The levelling screw of a mortar robot wears out and has to be changed on site, so its core must plug into the drive spindle and come off alone, drawn out forward. The spindle's socket is 18 mm in bore and 24 mm deep, with two M5 set screws at right angles, 4.5 mm behind its mouth; welded screw flights with an 18.4 mm bore occupy 1 to 131 mm in front of the mouth, and the cover over them ends at 141 mm. It runs at 600 rpm with 3 N m in wet, abrasive mortar, may meet 600 N sideways at its tip in a jam, and 200 are needed a year.

I start from 18 mm bright 304 bar, which resists wet mortar and welds readily to the flights. Most of its length stays as drawn, and only the stub is turned.

The jam load decides the strength. The shaft reaches 135.5 mm out of the socket, so 600 N at the tip gives 81 N m. At the weakest section, the set screws' two flats just inside the mouth, that is about 81,300 / 506 = 161 MPa, below the yield of 304, about 205 MPa.

The stub is 24 mm long and 17.92 mm across, so it slides in the socket with 0.08 mm of play. Two flats, each 1 mm deep and 8 mm long, lie a quarter turn apart, one under each set screw. They carry the torque and keep the screws' burrs below the surface, where they can't jam the stub. One flat isn't enough: the second screw would bear on the round, where its burr stands proud, and with only 0.08 mm of play that can jam the stub, so that the core may not come off on site.

Welding pulls the bar out of line, so it is straightened afterwards and the flights' rim is turned true to the stub.

The model, in CadQuery:

```python
"""Auger shaft. With its flights it is the wear part: two set screws free it, and it draws out forward.
The flights are butt welded into one helix and fillet welded to it; then it is straightened, and the rim is turned true to the stub.
The axis is z, which points forward; the socket's mouth lies at z = 59.5."""

import cadquery as cq

LEAD_IN = 0.5  # chamfer on bores, spigots and shaft ends
AUGER_D = 18
AUGER_X1 = 535
CASE_X0 = 333
CASE_X1 = 379
CASE_COVER_T = 17
CASE_SPLIT = CASE_X0 + CASE_COVER_T
NOSE_L = 11
COLLAR_L = 9
LABYRINTH = 0.5
SOCKET_L = 24
SOCKET_PLAY = 0.08
BEARINGS = {"6000": (10, 26, 8, 15.1), "6002": (15, 32, 9, 20.4), "6003": (17, 35, 10, 22.8), "6004": (20, 42, 12, 27), "6812": (60, 78, 10, 66), "6905": (25, 42, 9, 30)}
AUGER_X0 = CASE_SPLIT - BEARINGS["6003"][2]

COLLAR_Z = CASE_X1 + NOSE_L + LABYRINTH - AUGER_X0
SPINDLE_L, AUGER_SCREW_Z, AUGER_FLAT = COLLAR_Z + COLLAR_L, COLLAR_Z + COLLAR_L / 2, (8, AUGER_D / 2 - 1)  # each flat's length, and its distance from the axis

shaft = (
    cq.Workplane("XY", origin=(0, 0, SPINDLE_L - SOCKET_L))
    .circle((AUGER_D - SOCKET_PLAY) / 2)
    .extrude(SOCKET_L)
    .faces(">Z")
    .workplane()
    .circle(AUGER_D / 2)
    .extrude(AUGER_X1 - AUGER_X0 - SPINDLE_L)
    .faces("<Z or >Z")
    .edges()
    .chamfer(LEAD_IN)
)

# a flat under each set screw
flat = (
    cq.Workplane("XY")
    .box(AUGER_D, 2 * AUGER_D, AUGER_FLAT[0], centered=(False, True, True))
    .translate((AUGER_FLAT[1], 0, AUGER_SCREW_Z))
)
shaft = shaft.cut(flat).cut(flat.rotate((0, 0, 0), (0, 0, 1), 90))

result = shaft
```
